Both legs of a small walking toy use the same back shell, 60,000 a year. Heights from the ankle axis, depths rearward from the seam plane; mm.

- Hip shaft: 10.7 to 10.8 thick, from 38.4 up to the leg's top at 47.7. A fore-and-aft hole crosses it at 43, 3.5 wide in front and 3.7 behind. The leg hangs on this shaft and turns with it.
- Ankle servo: 12 wide, from −6 to 17 high, its back 9.7 deep. A lead leaves its top.
- Rear ankle pivot: a 3.85 stem from 12.8 to 15.6 deep, then a 7.1 head.
- Front shell: 24.4 wide, −8.4 to 47.7 high; screws from behind, 1.7 × 6 at (±8.7, 41.5) with 3.2 spigots, and 1.4 × 5 at (±8.5, 1.5).
- The foot's well reaches 14.3 outward, 18.3 rearward and down to −10.6. In it the leg tilts up to 18° outward and 32° inward.

Loads: 3.3 N of weight, and 0.15 N m at hip and ankle.

The leg must not slip off its shaft when a child lifts the robot by a foot, so a pin moulded on this shell passes almost through the shaft's cross hole. It locks pull and rotation without a loose part. The pin tapers from about 3.8 mm at its root to 3.4 mm near the tip, which suits both the hole and the mould, and a rib backs it. The two shells enclose the shaft with 0.08 mm of play on its diameter.

Below, a pocket holds the servo's rear half, and ribs at its upper end take the tail. Behind it a thick boss has a 4 mm bore for the pivot's stem and a 7.6 mm recess for its head, which seats 15.6 mm deep. The space between servo and shaft is left open for the lead.

All of this opens toward the seam but the recess for the pivot's head, which opens straight to the rear like those for the screw heads, so an ABS shell with 1.6 mm walls comes from a two-plate mould. Screw heads sit 2.3 and 1.6 mm behind the seam in sunk bosses. The knee is a band 0.45 mm deep.

CAD program (CadQuery, mm):

```python
"""Rear leg. z = 0 is the ground, 15 mm below the ankle axis; y runs rearward from the seam.
The hip horn is the hip shaft, and the idler is the rear ankle pivot."""

import math
import cadquery as cq

BOTH = (1, -1)
WALL = 1.6
DRAFT = math.tan(math.radians(0.7))  # ribs, bosses and flat ends
LEAN = math.tan(math.radians(2))  # skins at their seam
SMALL = (1.7, 6, 3.2, 3.5)
TINY = (1.4, 5, 2.7, 2.9)
SPIGOT, SEAT, LOW_SEAT = 0.8, 2.3, 1.6  # a boss's spigot and its screw's head (with and without a spigot), behind the seam
PLAY = 0.1  # a side, round what lies in a pocket
LEAD_IN = 0.4  # chamfer at the mouth of a socket or pocket
ANKLE_Z = 15
SERVO_LONG = 23
SERVO_WIDE = 12
SERVO_HIGH = 20
TOWER = 3
SERVO_TAIL = SERVO_LONG - SERVO_WIDE / 2
ANKLE_FACE = -13.3
STEP = 0.45  # depth of the knee band
LEG = [(6.3, 4.8, 13.2, 12.6), (8, 7.8, 15.3, 14.7), (11, 10, 16.4, 15.7), (16, 11.2, 16.9, 16), (24, 11.5, 17.3, 16), (33, 11.7, 18.2, 15.5),
       (42, 12.1, 19.5, 14.7), (52, 12.2, 19.3, 15.4), (59, 12, 18.5, 16.9), (65, 11.8, 17.5, 18.6)]
LEG_FULL, LEG_BOTTOM, LEG_TOP = 3, 6.6, 62.7
KNEE_LINES = ([(-21, 48), (-14, 41.2), (-5, 37.4), (2, 37.9), (8.5, 40.9), (17, 48)], [(-21, 25.8), (-14, 31), (-5, 34), (2, 34.6), (10, 33), (18, 28)])
LEG_SCREWS, SHIN_SCREWS = [(s * 8.7, 56.5) for s in BOTH], [(s * 8.5, 16.5) for s in BOTH]
HORN_D = 11
HORN_Z = 53.4
HORN_FLANGE_Z = 71.3
HORN_PIN = (58, 3.6)
AXLE_D = 7.2
IDLER_D = 4
IDLER_Y = (12.8, 15.6, 22.2)


def even(rows, count):
    """Rows at even steps on smooth curves through the given ones."""
    steps = [math.dist(a, b) for a, b in zip(rows, rows[1:])]
    rates = [[(v - u) / h for u, v in zip(a, b)] for a, b, h in zip(rows, rows[1:], steps)]
    slopes = [[(p * k + q * h) / (h + k) for p, q in zip(a, b)] for a, b, h, k in zip(rates, rates[1:], steps, steps[1:])]
    slopes = [[2 * r - s for r, s in zip(rates[0], slopes[0])], *slopes, [2 * r - s for r, s in zip(rates[-1], slopes[-1])]]
    run, out = [sum(steps[:i]) for i in range(len(rows))], []
    for i in range(count):
        s = run[-1] * i / (count - 1)
        k = max(j for j in range(len(steps)) if run[j] <= s)
        h, t = steps[k], (s - run[k]) / steps[k]
        out.append([(1 + 2 * t) * (1 - t) ** 2 * a + t * (1 - t) ** 2 * h * p + t * t * (3 - 2 * t) * b + t * t * (t - 1) * h * q
                    for a, b, p, q in zip(rows[k], rows[k + 1], slopes[k], slopes[k + 1])])
    return out


def oval(angle, full):
    """A point of the unit oval: full = 2 is a circle, 5 nearly a square."""
    c, s = math.cos(angle), math.sin(angle)
    r = (abs(c) ** full + abs(s) ** full) ** (-1 / full)
    return r * c, r * s


def arch(half, depth, full, points):
    """Half a section. It leans in for draft and runs one point past the seam."""
    ovals = [oval(math.pi * k / 2 / points, full) for k in range(-1, 2 * points + 2)]
    return [((half - LEAN * depth * s) * c, depth * s) for c, s in ovals]


def inward(grid, inset):
    """The grid moved square to its surface; the two end sections stay level."""
    last, n = len(grid) - 1, len(grid[0])

    def normal(i, j):
        up = grid[min(i + 1, last)][j] - grid[max(i - 1, 0)][j]
        return up.cross(grid[i][min(j + 1, n - 1)] - grid[i][max(j - 1, 0)]).normalized()

    moved = [[p + normal(i, j) * inset for j, p in enumerate(row)] for i, row in enumerate(grid)]
    for i in (0, last):
        level = sum(p.z for p in moved[i]) / n
        moved[i] = [cq.Vector(p.x, p.y, level) for p in moved[i]]
    return moved


def leg_skin(inset=0):
    """A solid through the leg's sections, `inset` under their surface."""
    grid = [[cq.Vector(x, y, z) for x, y in arch(half, depth, LEG_FULL, 8)] for z, half, _, depth in even(LEG, 28)]
    wires = []
    for row in inward(grid, inset) if inset else grid:
        curve = cq.Edge.makeSpline(row, parameters=list(range(len(row))))
        wires.append(cq.Wire.assembleEdges([curve, cq.Edge.makeLine(row[-1], row[0])]))
    return cq.Workplane(obj=cq.Solid.makeLoft(wires))


def pin(x, z, y0, y1, d):
    """A round boss along y: d at y0, and wider by its draft toward y1."""
    return cq.Solid.makeCone(d / 2, d / 2 + DRAFT * (y1 - y0), y1 - y0, cq.Vector(x, y0, z), cq.Vector(0, 1, 0))


def rib(x0, x1, z0, z1, y0, y1, draft=DRAFT):
    """A rib or pocket along y: true size at y0, and wider by its draft toward y1."""
    wide, high, grow = abs(x1 - x0), abs(z1 - z0), 2 * draft * abs(y1 - y0)
    return (
        cq.Workplane("XZ", origin=((x0 + x1) / 2, y0, (z0 + z1) / 2))
        .rect(wide, high)
        .workplane(offset=y0 - y1)
        .rect(wide + grow, high + grow)
        .loft(ruled=True)
    )


def turned(profile, x, z):
    """A round solid along y from (radius, y)."""
    return cq.Workplane("XY", origin=(x, 0, z)).polyline(profile).close().revolve(360, (0, 0), (0, 1))


def seam_hole(x, z, screw, spigot=True, seat=SEAT):
    """A screw's hole: socket for the spigot, clearance, and the head's recess."""
    shank, head = (screw[0] + 0.3) / 2, (screw[3] - 0.15) / 2
    if spigot:
        socket = [(0, -0.5), ((1.9 * screw[0] + 0.15) / 2, -0.5), ((1.8 * screw[0] + 0.15) / 2, SPIGOT + 0.1), (shank, SPIGOT + 0.1)]
    else:
        socket = [(0, -1), (shank, -1)]
    return turned([*socket, (shank, seat), (head, seat), (head + DRAFT * (40 - seat), 40), (0, 40)], x, z)


def beyond_level(z, up, rise):
    """All above or below a flat end, which slopes away from the seam for draft."""
    outline = [(-10, z - 10 * rise), (60, z + 60 * rise), (60, z + up * 20), (-10, z + up * 20)]
    return cq.Workplane("YZ").polyline(outline).close().extrude(80, both=True)


top, half = ANKLE_Z + SERVO_TAIL, (SERVO_WIDE + PLAY) / 2  # the pocket's draft adds to its play
back = ANKLE_FACE + TOWER + SERVO_HIGH
pin_z, pin_d = HORN_PIN
tip = 0.4 - HORN_D / 2

# the room inside, round its ribs and screw bosses
room = (
    leg_skin(WALL)
    .cut(beyond_level(LEG_BOTTOM + 1.5, -1, DRAFT))
    .cut(beyond_level(LEG_TOP - WALL, 1, -DRAFT))
)
for s in BOTH:
    room = room.cut(rib(s * 2.6, s * 14, HORN_Z + 0.3, HORN_Z + 1.9, -4, 25))
    room = room.cut(rib(s * 3, s * 14, top - 1.4, top + 1.2, -4, 25))
for places, screw in ((LEG_SCREWS, SMALL), (SHIN_SCREWS, TINY)):
    for x, z in places:
        room = room.cut(pin(x, z, -8, 36, screw[3] + 1.9))
room = room.cut(pin(0, ANKLE_Z, back - 0.5, 25, IDLER_D + 2.8)).cut(rib(-0.7, 0.7, pin_z, LEG_TOP, 2, 25))

# knee band
upper, lower = KNEE_LINES[0], KNEE_LINES[1][::-1]
knee = (
    cq.Workplane("YZ")
    .spline(upper)
    .lineTo(*lower[0])
    .spline(lower[1:], includeCurrent=True)
    .close()
    .extrude(80, both=True)
    .cut(leg_skin(STEP))
)

# servo pocket
pocket = (
    rib(-half, half, ANKLE_Z - half, top + PLAY / 2, back + PLAY, -1)
    .edges(cq.selectors.BoxSelector((-9, 1, 0), (9, 9, ANKLE_Z)))
    .chamfer(1.8)
)
pocket_mouth = rib(-half - 0.1, half + 0.1, ANKLE_Z, top + 0.2, LEAD_IN, -0.1, 1).intersect(
    cq.Workplane("XY", origin=(0, 0, top)).box(18, 2, 6)
)

# the hip horn's seat, which narrows downward for draft
seat_z0, seat_z1 = HORN_Z - 0.3, LEG_TOP + 2
r0, r1 = [(HORN_D + 0.08 - 1.5 * DRAFT * (HORN_FLANGE_Z - z)) / 2 for z in (seat_z0, seat_z1)]
horn_seat = cq.Solid.makeCone(r0, r1, seat_z1 - seat_z0, cq.Vector(0, 0, seat_z0), cq.Vector(0, 0, 1))

leg = (
    leg_skin()
    .intersect(cq.Workplane("XY", origin=(0, 0, -40)).box(180, 90, 270, centered=(True, False, False)))
    .cut(beyond_level(LEG_BOTTOM, -1, DRAFT))
    .cut(beyond_level(LEG_TOP, 1, -DRAFT))
    .cut(knee)
    .cut(room)
    .cut(pocket)
    .cut(pocket_mouth)
    .cut(horn_seat)
)

# pin through the hip horn
leg = leg.union(
    turned([(0, tip), (pin_d / 2 - 0.6, tip), (pin_d / 2 - 0.1, tip + 0.6), (pin_d / 2 + 0.1, 15.9), (0, 15.9)], 0, pin_z)
)

# ankle pivot: the idler's bore, its lead-in and the recess behind
idler_r, axle_r, mouth, edge = IDLER_D / 2, (AXLE_D + 0.4) / 2, IDLER_Y[1], (LEAD_IN + 0.3) / 2
leg = leg.cut(
    turned(
        [(0, back - 1), (idler_r, back - 1), (idler_r, mouth - edge), (idler_r + edge, mouth), (axle_r, mouth), (axle_r, 20), (0, 20)],
        0,
        ANKLE_Z,
    )
)

for x, z in LEG_SCREWS:
    leg = leg.cut(seam_hole(x, z, SMALL))
for x, z in SHIN_SCREWS:
    leg = leg.cut(seam_hole(x, z, TINY, False, LOW_SEAT))

result = leg
```
